One piece is to close both the rear and the top of a small robot's head.

- Datum: neck axis at the head's base; z up, y rearward.
- Head shell: a U with rear edges at y 22.5, stepping 1 mm forward above z 34.75. Outer sides at x ±19.8 at z 43, leaning 4° outward, with one M2 thread each at z 43, y 16.5. Its base is flat to x ±8 at z 0; from there 47° bevels rise to the sides, which start at x ±17.5, z 9.7.
- Between the shell's sides, x ±18.5 is free at z 50.
- Face plate: from y -22.5 to -23.5. Its top edge is level at z 50 for 7.5 mm to each side of the middle and can carry a light piece.
- The torso's covers pass below at z -2.5 as the head turns.
- No load but handling; 1,000 a year; must come off to reach the neck screws.

Rear and top can share one blank if the top folds forward as a lid. I use 1 mm 5052-H32, laser-cut and bent.

- The lid is 31 mm wide, which leaves about 3 mm to the shell's wall on each side, so the piece slides in from behind.
- It stops 1 mm short of the face plate. Only a tongue 13 mm wide runs on, rests on the plate's top edge at z 50 and ends flush with its front. The long lid is thus held at both ends without another screw.
- The lid's bend lies between two upright ears, cut free by short notches.
- Two side tabs, 14.5 mm high and leaning 4° with the walls, take one M2 screw each in a 2.4 mm hole. Two screws release the whole piece.
- The lower edge ends at z 0, 2.5 mm above the covers.

CAD program (CadQuery, mm):

```python
"""Head back. Closes the back of the head; its lid folds in between two ears and rests with a tongue on the crest of the mask, which is the face plate. Drawn in the mask's place, half a turn about the neck axis from its own; the head's base lies at z = 81."""

import math
import cadquery as cq

T = 1.5
SKIN = 1.0
M2_CLEAR = 2.4
HORN_RISE = 5
DECK_Z = 76
HEAD_Z = DECK_Z + HORN_RISE
HEAD_L = 45
HEAD_BASE_X = 8
JAW_ANGLE = 47
JAW_L = 9.5
HEAD_LEAN = 4
MASK_Y, TAB_Z, TAB_H, TAB_L, TAB_SCREW_Y = HEAD_L / 2, 124, 14.5, 7.5, 16.5
MASK_RIM = [(0, 81.5), (6.5, 82.5), (18, 90.5), (20.8, 136), (9, 131.5), (7.5, 131)]
LID_X, LID_TONGUE, LID_Z = 15.5, 6.5, MASK_RIM[-1][1] - SKIN


def sin(degrees):
    return math.sin(math.radians(degrees))


def cos(degrees):
    return math.cos(math.radians(degrees))


def turned(point, angle, origin=(0, 0)):
    """A point of a sketch, turned about the origin and moved."""
    x, y = point
    return (origin[0] + x * cos(angle) - y * sin(angle), origin[1] + x * sin(angle) + y * cos(angle))


def outline(*corners):
    """A sketch through the corners; a third number rounds that corner."""
    points = [c[:2] for c in corners]
    sketch = cq.Sketch().polygon([*points, points[0]])
    for x, y, radius in (c for c in corners if len(c) > 2):
        sketch = sketch.vertices(cq.selectors.NearestToPointSelector((x, y, 0))).fillet(radius).reset()
    return sketch


def about_x(*half):
    """The outline of this half and its mirror image in the x axis."""
    return outline(*half, *[(x, -y, *r) for x, y, *r in reversed(half) if y])


def about_y(*half):
    """The outline of this half and its mirror image in the y axis."""
    return outline(*half, *[(-x, y, *r) for x, y, *r in reversed(half) if x])


def fold(plane, at, heading, width, t=SKIN):
    """A square bend down at an edge of the flat that lies on plane, and the plane of the flange beyond it.
    at: the edge's middle; heading: the way out of the flat."""
    edge = cq.Plane(plane.toWorldCoords(at), plane.xDir, plane.zDir).rotated((0, 0, heading))
    bend = (
        cq.Workplane(cq.Plane(edge.origin, edge.xDir, edge.yDir * -1))
        .moveTo(0, 0)
        .lineTo(0, t)
        .threePointArc((2 * t * sin(45), 2 * t * cos(45) - t), (2 * t, -t))
        .lineTo(t, -t)
        .threePointArc((t * sin(45), t * cos(45) - t), (0, 0))
        .close()
        .extrude(width / 2, both=True)
    )
    return bend, cq.Plane(edge.toWorldCoords((t, 0, -t)), edge.zDir * -1, edge.xDir)


WALL_ANGLE = 90 - HEAD_LEAN
WALL_X = HEAD_BASE_X + 2 * T * sin(WALL_ANGLE) + JAW_L * cos(JAW_ANGLE)  # outside, where the wall leaves the jaw's bend
WALL_Z = HEAD_Z + 2 * T * (1 - cos(WALL_ANGLE)) + JAW_L * sin(JAW_ANGLE)


def head_x(z):
    """Half the width of the head's shell at this height."""
    return WALL_X + (z - WALL_Z) / sin(WALL_ANGLE) * cos(WALL_ANGLE)


def tab_point(out, up):
    """A point of the mask or the head's back, measured from the middle of a tab's bend."""
    return turned((out - SKIN, up), -HEAD_LEAN, (head_x(TAB_Z), TAB_Z))


TAB_SEAT = [tab_point(out, up) for out, up in ((1.3, -TAB_H / 2 - 1), (-0.5, -TAB_H / 2 - 1), (-0.5, -TAB_H / 2), (0, -TAB_H / 2),
                                                (0, TAB_H / 2), (-0.5, TAB_H / 2), (-0.5, TAB_H / 2 + 1), (1.3, TAB_H / 2 + 1))]


def head_tabs(body, plane):
    """Adds the two tabs that are screwed to the shell's walls."""
    x, z = tab_point(0, 0)
    for s, heading in ((1, -HEAD_LEAN), (-1, 180 + HEAD_LEAN)):
        bend, tab = fold(plane, (s * x, z), heading, TAB_H)
        face = (
            about_x((0, TAB_H / 2), (TAB_L, TAB_H / 2, 1))
            .push([(MASK_Y - SKIN - TAB_SCREW_Y, 0)])
            .circle(M2_CLEAR / 2, mode="s")
            .reset()
        )
        body = body.union(bend).union(cq.Workplane(tab).placeSketch(face).extrude(SKIN))
    return body


plane, ear = cq.Plane.named("XZ", (0, -MASK_Y, 0)), LID_X + SKIN
back = cq.Workplane(plane).placeSketch(
    about_y((HEAD_BASE_X + 1, HEAD_Z, 1), (WALL_X, WALL_Z - 1, 1), *TAB_SEAT, (*MASK_RIM[3], 0.5), (ear, MASK_RIM[3][1], 0.5),
            (ear, LID_Z - 0.5), (LID_X, LID_Z - 0.5), (LID_X, LID_Z))
).extrude(SKIN)
back = head_tabs(back, plane)

bend, lid_plane = fold(plane, (0, LID_Z), 90, 2 * LID_X)
lid = cq.Workplane(lid_plane).placeSketch(
    about_x((0, LID_X), (HEAD_L - 2 * SKIN, LID_X, 1), (HEAD_L - 2 * SKIN, LID_TONGUE, 0.5), (HEAD_L, LID_TONGUE, 0.5))
).extrude(SKIN)

result = back.union(bend).union(lid)
```
